Design the hollow hub that turns a lock's double-D spindle, 10 mm across the arcs and 8 mm across the flats, which passes right through. Take heights from the housing's cover seat, with the cover above. The hub runs in 13.6 mm bores, from 0 to +0.8 and from -7.6 to -9.7 mm. It is stopped by a collar at -7.6 and by a 14 x 20 mm shim whose face is at -0.2, with 0.1 mm of end play. A 12-tooth spur pinion drives it at 4.25:1: module 0.4, 20 degrees, profile shift 0.3, its teeth thinned by 0.05 mm at the pitch circle as its half of the backlash. The pinion's axis crosses the hub's at right angles at -5.0, and its teeth span 9.5 to 12 mm from the hub's axis. There is 11.3 mm of radius free down to -3.3, and 8.4 mm below that. The ends may reach +2 and -14.5. Torque is 0.18 N m running, 0.36 peak and 1 N m rarely, by key. Yearly need: 50,000.

A pinion whose axis meets the hub's calls for a crown wheel, and 12 x 4.25 gives 51 teeth. Cutting such teeth one by one is slow, so I press hub, crown and bore together from steel powder, sinter, harden and grind the journals.

The teeth lie between 9.9 and 11.0 mm radius, inside the pinion's span, on a disc of 11.1 mm radius that clears the housing by 0.2 mm. Their flanks twist with radius and are shaped for the hub on its shim, where tooth load pushes it. They are relieved 0.005 mm at each end so that the load stays off the edges.

The bore is 10.3 by 8.2 mm, with a 0.4 mm chamfer at both mouths to find the spindle. The journals are 13.54 mm, leaving a 1.6 mm wall outside the arcs. Between them a 16 mm barrel clears its neighbours by 0.4 mm and forms the shoulder that meets the collar. The length of 14.5 mm gives the flats a long grip.

The model, in build123d:

```python
"""Output hub. The chamfers are cut after sintering, so that they run right out to the bore and the journals."""

import math
from build123d import *

HEAD_DEPTH = 9.7
COVER_T = 0.8
AXIS_DEPTH = 5.0
FLOOR_T = 1.5
COLLAR_H = 0.6
JOURNAL_D, JOURNAL_PLAY = 13.6, 0.06
BORE_D, BORE_FLATS, BORE_R = 10.3, 8.2, 0.6  # takes a 10 x 8 double-D spindle
BORE_LEAD, RIM_LEAD = 0.4, 0.25
HUB_PROUD = 0.5
HUB_L = 14.5  # it stands out behind the housing
BARREL_D = 16.0
SHIM_T = 0.2
END_PLAY = 0.1  # the collar keeps the crown's mesh from closing; under load the teeth push the hub onto its shim
CROWN_M, CROWN_TEETH, CROWN_PINION_TEETH, CROWN_SHIFT = 0.4, 51, 12, 0.3
CROWN_IN, CROWN_OUT, CROWN_DISC_R = 9.9, 11.0, 11.1
CROWN_BACKLASH = 0.1  # with the hub on its collar
CROWN_END_RELIEF = 0.005  # the flanks are crowned along the tooth
PRESSURE_ANGLE = 20
FLOOR_AT = FLOOR_T - HEAD_DEPTH
COLLAR_AT = FLOOR_AT + COLLAR_H
CROWN_PITCH_H = CROWN_M * (CROWN_PINION_TEETH / 2 + CROWN_SHIFT)
CROWN_TIP_AT, CROWN_ROOT_AT = CROWN_PITCH_H - CROWN_M - AXIS_DEPTH, CROWN_PITCH_H + 1.25 * CROWN_M - AXIS_DEPTH


def involute(angle):
    return math.tan(angle) - angle


def half_tooth(module, teeth, shift, radius, thinned=0.0):
    """Half the angle, in radians, that a spur tooth spans at this radius."""
    alpha, pitch_r = math.radians(PRESSURE_ANGLE), module * teeth / 2
    thick = module * (math.pi / 2 + 2 * shift * math.tan(alpha)) - thinned
    return thick / (2 * pitch_r) + involute(alpha) - involute(math.acos(min(1, pitch_r * math.cos(alpha) / radius)))


def crown_tooth():
    """One face-gear tooth on +x. At each radius it is the rack that the pinion meets there, with the hub on its shim, so its flanks twist."""
    base_r = CROWN_M * CROWN_PINION_TEETH / 2 * math.cos(math.radians(PRESSURE_ANGLE))
    sections = []
    for r, relief in ((CROWN_IN, CROWN_END_RELIEF), ((CROWN_IN + CROWN_OUT) / 2, 0), (CROWN_OUT, CROWN_END_RELIEF)):
        rolling_r = r * CROWN_PINION_TEETH / CROWN_TEETH
        slope = math.tan(math.acos(base_r / rolling_r))
        gap = 2 * (rolling_r * half_tooth(CROWN_M, CROWN_PINION_TEETH, CROWN_SHIFT, rolling_r, -CROWN_BACKLASH / 2 - END_PLAY) + relief)
        tip, root = ((math.pi * r / CROWN_TEETH - gap / 2 + (z + END_PLAY + AXIS_DEPTH - rolling_r) * slope) for z in (CROWN_TIP_AT, CROWN_ROOT_AT))
        sections.append(Wire.make_polygon([(r, -root, CROWN_ROOT_AT), (r, -tip, CROWN_TIP_AT), (r, tip, CROWN_TIP_AT), (r, root, CROWN_ROOT_AT)]))
    return Solid.make_loft(sections)


def spindle_bore(grown=0.0):
    with BuildSketch() as bore:
        Circle(BORE_D / 2 + grown)
        Rectangle(2 * BORE_D, BORE_FLATS + 2 * grown, mode=Mode.INTERSECT)
        fillet([corner for corner in bore.vertices() if abs(corner.Y) > 1], BORE_R + grown)
    return bore.sketch


grinding_stock = 0.0
chamfered = True

journal_r, front = (JOURNAL_D - JOURNAL_PLAY) / 2 + grinding_stock, COVER_T + HUB_PROUD
back, shoulder, disc_back = front - HUB_L, COLLAR_AT - grinding_stock, -SHIM_T - END_PLAY
with BuildPart() as hub:
    with BuildSketch(Plane.XZ):
        Polygon((0, back), (journal_r, back), (journal_r, shoulder), (BARREL_D / 2, shoulder), (BARREL_D / 2, CROWN_ROOT_AT), (CROWN_DISC_R, CROWN_ROOT_AT),
                (CROWN_DISC_R, disc_back), (journal_r, disc_back), (journal_r, front), (0, front), align=None)
    revolve(axis=Axis.Z)
    if chamfered:
        rims = hub.edges().filter_by(GeomType.CIRCLE).sort_by(Axis.Z)
        chamfer([rims[0], rims[-1]], RIM_LEAD)
        for mouth, way in ((front, -1), (back, 1)):
            loft([Pos(0, 0, mouth) * spindle_bore(BORE_LEAD), Pos(0, 0, mouth + way * BORE_LEAD) * spindle_bore()], mode=Mode.SUBTRACT)
    extrude(spindle_bore(), amount=HUB_L, both=True, mode=Mode.SUBTRACT)
    with PolarLocations(0, CROWN_TEETH):
        add(crown_tooth())

result = hub.part
```
